Please design the white side cover over the left drive wheel of an indoor robot. Coordinates in mm: x outward from the middle, y rearward from the axle, z up.

The tyre, 172 across, turns at y 0, z 86 with its outer face at x 208, and rises and falls 9 mm. Front and rear covers end at about x 221, the rear one drawn in round the corner. An upper panel meets this one along a seam from (y -172, z 312) to (90, 414), level beyond, with a gap of 0.6 mm at x 223 that opens with the edges' draft to 1 mm at the surface.

M4 threads for fixing face outward at (x, y, z) = (215, -184, 298), (212, -138, 74), (168, 219, 215) and (168, 220, 98). A 3.5 mm screw also arrives from inside at (221, 60, 351).

Behind the panel a steel tube, 50 wide, stands out to x 235. Its middle rises from (y -76, z 216) past the seam, leaning 13.3 degrees to the rear. Bolt heads and a cable beside it stay within x 230.

A laser scanner at x 0, y -208 looks out between z 150 and 183. It must see 18 degrees behind square on this side. Chair legs and shoes will scrape the panel. Quantity: 2,000 a year. Keep within x 275.

The four threads lie deep behind the surface, as far in as x 168, so the panel has to reach in to them. Moulding does that in one piece: white PC-ABS V0, 3 mm thick, with four sunk wells. Each well is 9 mm across at its floor with 1.8 mm walls, tapers outward for the mould, and has a 4.5 mm hole. The screw heads sit below the surface, where chair legs don't catch them. The mouths of the two front wells are chamfered.

A boss with a 2.9 mm pilot takes the screw from inside and holds the top edge near the seam.

The scanner's rearmost ray crosses x 250 at y = -208 + 250 × tan 18° = -127. The notch between z 150 and 183 runs back to y -101, and its mouth is bevelled, so the ray passes clear.

The rim stays at x 221 beside the wheel, 13 mm outside the tyre. Toward the rear the skin draws in with the neighbouring cover. Over the tube it swells: its inner face lies at about x 237.5 at the seam, 2.5 mm clear of the tube.

The part in build123d (millimetres):

```python
"""Left lower panel."""

import functools
import math
from bisect import bisect
from build123d import *

CLEAR = {3: 3.4, 4: 4.5, 5: 5.5, 6: 6.6, 8: 9}  # clearance holes
WALL = 3  # of all covers
GAP = 0.6  # between covers
DRAFT = 1.5
RIM_X = 221  # where the white panel meets the dark covers
EDGE_X = 228  # its rounded edge
FIELD_X = 250  # the upper panel's flat field; the lower panel stays within it
SLOT_Z = (150, 183)  # the lidar looks out between these heights
NOTCH_Y = -101
NOTCH_BEVEL = (238.5, 7)  # x at which the bevel round the notch begins; its fall toward the front
SIDE_END_Y = 238
PILLAR_OUTLINE = [(SIDE_END_Y, 231, 20), (100, 362, 120), (230, 1124, 35), (30, 1064, 60), (-208, 280, 230)]
SIDE_OUTLINE = [*PILLAR_OUTLINE, (-190, SLOT_Z[1], 4), (NOTCH_Y, SLOT_Z[1], 6), (NOTCH_Y, SLOT_Z[0], 6), (-184, SLOT_Z[0], 4), (-159, 21, 48), (150, 21, 200), (SIDE_END_Y, 44, 20)]
SIDE_FRONT = [(0, -158), (150, -184), (275, -201), (340, -190), (460, -154), (1150, 56)]  # z, y
SIDE_REAR = [(0, 240), (180, 240), (235, 226), (315, 152), (400, 111), (480, 121), (560, 134), (1150, 235)]  # z, y
SIDE_CROWN = [(-60, 233), (20, 239), (130, 247), (230, 249), (330, 244), (375, 242), (405, 245), (450, 254), (520, 258), (1200, 258)]  # height at y = 0 along the seam's slope, x
SIDE_WRAP = [(100, 0), (135, 0), (170, 4), (200, 14), (222, 30), (SIDE_END_Y, 48), (250, 65)]  # y, how far the base's rear corner draws in
SEAM_SLOPE = 0.39
SIDE_SEAM = [(-260, 312, 0), (-172, 312, 60), (90, 414, 60), (300, 414, 0)]
PANEL_EAR = (-184, 298)  # y, z of the lower panel's screws: in the pillar plate, the floor plate and the rear bracket
PANEL_FOOT = (-138, 74)
PANEL_REAR = [(219, 215), (220, 98)]
WELL = 9  # floor of a sunk screw's well
WELL_WALL = 1.8
WELL_MOUTH = 13  # the lower panel's front wells are chamfered to this
INNER_SCREWS = [(58, 1031), (198, 1046), (-40, 774), (150, 771), (-147, 422), (90, 444)]  # y, z of the upper panel's screws from inside
HIDDEN_SCREW = (60, 351)  # y, z of the screw from inside that holds the top of the lower panel
INNER_BOSS = (7.5, 2.9)  # across, pilot hole
PLATE_X, PLATE_T = 212, 3
REAR_BRACKET = (168, 4, (65, 222), (86, 222), 206)  # half width, thickness, web's z, flanges' z, flanges' front


def curve(table):
    """A smooth function through a table, which never overshoots it and runs on straight past its ends."""
    places, values = zip(*table)
    rates = [(q - p) / (b - a) for (a, p), (b, q) in zip(table, table[1:])]
    slopes = [rates[0], *(2 * p * q / (p + q) if p * q > 0 else 0 for p, q in zip(rates, rates[1:])), rates[-1]]

    def value(x):
        k = bisect(places, x) - 1
        if not 0 <= k < len(rates):
            k = max(k, 0)
            return values[k] + slopes[k] * (x - places[k])
        step = places[k + 1] - places[k]
        t = (x - places[k]) / step
        return (1 - t) ** 2 * ((1 + 2 * t) * values[k] + t * step * slopes[k]) + t * t * ((3 - 2 * t) * values[k + 1] + (t - 1) * step * slopes[k + 1])

    return value


def slope(degrees):
    return math.tan(math.radians(degrees))


def sin(degrees):
    return math.sin(math.radians(degrees))


def cos(degrees):
    return math.cos(math.radians(degrees))


def spread(*runs):
    """Places along runs of start, steps, end, steps, end ..."""
    return [a + (b - a) * k / n for a, n, b in zip(runs[::2], runs[1::2], runs[2::2]) for k in range(n)] + [runs[-1]]


def oblong(width, height, radius=0, at=(0, 0)):
    return [(at[0] + u * width / 2, at[1] + v * height / 2, radius) for u, v in ((-1, -1), (1, -1), (1, 1), (-1, 1))]


def contour(corners, inset=0.0, on=Plane.XY):
    """A closed outline through (u, v, radius) corners, drawn in by inset, on a plane."""
    points = [Vector(u, v) for u, v, _ in corners]
    hand = math.copysign(1, sum(a.cross(b).Z for a, b in zip(points, points[1:] + points[:1])))
    runs = []
    for k, (here, (_, _, radius)) in enumerate(zip(points, corners)):
        come, go = (here - points[k - 1]).normalized(), (points[(k + 1) % len(points)] - here).normalized()
        turn = math.atan2(come.cross(go).Z, come.dot(go))
        here = here + Vector(-(come + go).Y, (come + go).X) * (hand * inset / (1 + math.cos(turn)))
        if radius:
            radius = max(radius - inset * hand * math.copysign(1, turn), 0.4)
            reach = radius * abs(math.tan(turn / 2))
            runs.append([here - come * reach, here + (go - come).normalized() * (radius / math.cos(turn / 2) - radius), here + go * reach])
        else:
            runs.append([here])
    runs, edges = [[on.from_local_coords(p) for p in run] for run in runs], []
    for run, after in zip(runs, runs[1:] + runs[:1]):
        edges += [Edge.make_three_point_arc(*run)] if len(run) == 3 else []
        edges.append(Edge.make_line(run[-1], after[0]))
    return Wire(edges)


def prism(corners, on, start, end, inset=0.0, draft=0.0):
    """An outline swept square to a plane from start to end; it narrows on the way by draft."""
    if not draft:
        return Solid.extrude(Face(contour(corners, inset, on.offset(start))), on.z_dir * (end - start))
    return Solid.make_loft([contour(corners, inset, on.offset(start)), contour(corners, inset + abs(end - start) * slope(draft), on.offset(end))], True)


def brick(xs, ys, zs):
    low = [min(v) for v in (xs, ys, zs)]
    return Solid.make_box(*(max(v) - min(v) for v in (xs, ys, zs)), Plane(origin=low))


def peg(at, way, d, length, draft=0.0):
    """A round pin from a point along a way; it narrows on the way by draft."""
    on = Plane(origin=at, z_dir=way)
    return Solid.make_cone(d / 2, d / 2 - length * slope(draft), length, on) if draft else Solid.make_cylinder(d / 2, length, on)


def cup(seat, way, depth, well=WELL):
    """The wall round a sunk screw's well, from the face that it seats on outward."""
    return peg(seat, way, well + 2 * WELL_WALL, depth, -1)


def well(seat, way, depth, hole, d=WELL):
    """A sunk screw's well, and the hole in its floor."""
    seat, way = Vector(seat), Vector(way)
    return peg(seat + way * WALL, way, d, depth, -1) + peg(seat - way, way, hole, WALL + 2)


def under(place, net, depth, way):
    """The solid that lies from a sculpted surface along a way. place(u, v) gives its points; it is sunk square to itself by depth."""
    def sunk(u, v):
        here = place(u, v)
        if not depth:
            return here
        normal = (place(u + 0.2, v) - here).cross(place(u, v + 0.2) - here).normalized()
        return here + normal * math.copysign(depth, normal.dot(Vector(way)))

    return Solid.extrude(Face.make_surface_from_array_of_points([[sunk(u, v) for u in net[0]] for v in net[1]], tol=0.3, min_deg=3, max_deg=3), way)


def one(shape):
    """The largest solid of a result."""
    return max(shape.solids(), key=lambda solid: solid.volume)


X = Vector(1, 0, 0)
ACROSS = Plane.YZ  # (y, z) outlines, swept along x
side_front, side_rear, side_crown, side_wrap = map(curve, (SIDE_FRONT, SIDE_REAR, SIDE_CROWN, SIDE_WRAP))


def side_x(y, z):
    """How far out the left side panel stands at a place."""
    def swell(inside, width):
        return 1 - math.exp(-inside / width) if inside > 0 else inside / width

    broad = 1 - min(max(z - 300, 0) / 700, 1)
    top = (PILLAR_OUTLINE[3][1] + 0.3 * (y - PILLAR_OUTLINE[3][0]) - z) * 0.96
    swells = [swell(y - side_front(z), 30 + 24 * broad), swell(side_rear(z) - y, 30 + 16 * broad), swell(top, 24), swell(z - SIDE_OUTLINE[-2][1] + 8, 16)]
    rise = 1 - math.sqrt(sum((1 - s) ** 2 for s in swells))
    return EDGE_X + (side_crown(z - SEAM_SLOPE * y) - EDGE_X) * (rise if rise > 0 else 0.6 * math.tanh(rise / 0.6)) - (side_wrap(y) if z < 500 else 0)


@functools.cache
def side_skin(depth=0.0):
    def place(share, z):
        front, rear = side_front(z) - 9, side_rear(z) + 9
        y = front + (rear - front) * share / 400
        return Vector(side_x(y, z), y, z)

    swept = prism(SIDE_OUTLINE, ACROSS, RIM_X - 60, FIELD_X - depth, depth - 60 * slope(DRAFT), DRAFT)
    on = Plane(origin=(NOTCH_BEVEL[0], NOTCH_Y, sum(SLOT_Z) / 2), x_dir=(sin(NOTCH_BEVEL[1]), cos(NOTCH_BEVEL[1]), 0), z_dir=(cos(NOTCH_BEVEL[1]), -sin(NOTCH_BEVEL[1]), 0))
    bevel = prism(oblong(160, SLOT_Z[1] - SLOT_Z[0], 7, (-80, 0)), on, -2, 14, 2 - depth / cos(45), -45)
    return one((swept - bevel) & under(place, (spread(0, 40, 400), spread(8, 124, 1124)), depth, (-140, 0, 0)))


@functools.cache
def behind_side(shift=0.0):
    """All that lies inboard of the left side panel's rim."""
    rim = Edge.make_spline([(RIM_X + shift - side_wrap(y), y, -50) for y in spread(SIDE_WRAP[1][0], 6, SIDE_WRAP[-1][0])], [(0, 1, 0), (-1.4, 1, 0)])
    corners = [rim @ 1, (0, SIDE_WRAP[-1][0] + 60, -50), (0, -300, -50), (RIM_X + shift, -300, -50), rim @ 0]
    base = Solid.extrude(Face(Wire([rim, *(Edge.make_line(a, b) for a, b in zip(corners, corners[1:]))])), (0, 0, 520))
    return one(base + brick((0, RIM_X + shift), (-300, 310), (470, 1200)))


def past_seam(z):
    """All that lies past the side panel's seam toward a height, less half of the gap."""
    return prism([*SIDE_SEAM, (SIDE_SEAM[-1][0], z, 0), (SIDE_SEAM[0][0], z, 0)], ACROSS, RIM_X - 70, FIELD_X + 10, GAP / 2 - 72 * slope(0.6), 0.6)


PANEL_SCREWS = [(PLATE_X + PLATE_T, *PANEL_EAR), (PLATE_X, *PANEL_FOOT), *((REAR_BRACKET[0], y, z) for y, z in PANEL_REAR)]  # where the lower panel's wells seat
PILLAR_SCREWS = [(RIM_X, y, z) for y, z in (*INNER_SCREWS, HIDDEN_SCREW)]  # where the screws from inside meet the panels' bosses; only the last is the lower panel's


def boss(end, way, size, length=60):
    """A screw boss from its free end toward the wall that carries it."""
    return peg(end, way, size[0], length, -0.7) - peg(end, way, size[1], length, 0.55)


def well_mouths():
    """The chamfers of the lower panel's front wells, square to its face."""
    r = WELL_MOUTH / 2
    faces = [Plane(origin=(side_x(y, z), y, z), z_dir=(1, side_x(y - 0.5, z) - side_x(y + 0.5, z), side_x(y, z - 0.5) - side_x(y, z + 0.5))) for y, z in (PANEL_EAR, PANEL_FOOT)]
    return [Solid.make_cone(r - 4, r + 2, 6, on.offset(-4)) for on in faces]


@functools.cache
def make_left_lower_panel():
    cups = [cup(at, X, 70) for at in PANEL_SCREWS]
    with BuildPart() as panel:
        add(side_skin() & past_seam(-20))
        add([side_skin(WALL).cut(*cups, boss(PILLAR_SCREWS[-1], X, INNER_BOSS)), behind_side().cut(*cups)], mode=Mode.SUBTRACT)
        add([*[well(at, X, 70, CLEAR[4]) for at in PANEL_SCREWS], *well_mouths()], mode=Mode.SUBTRACT)
    return panel.part


result = make_left_lower_panel()
```
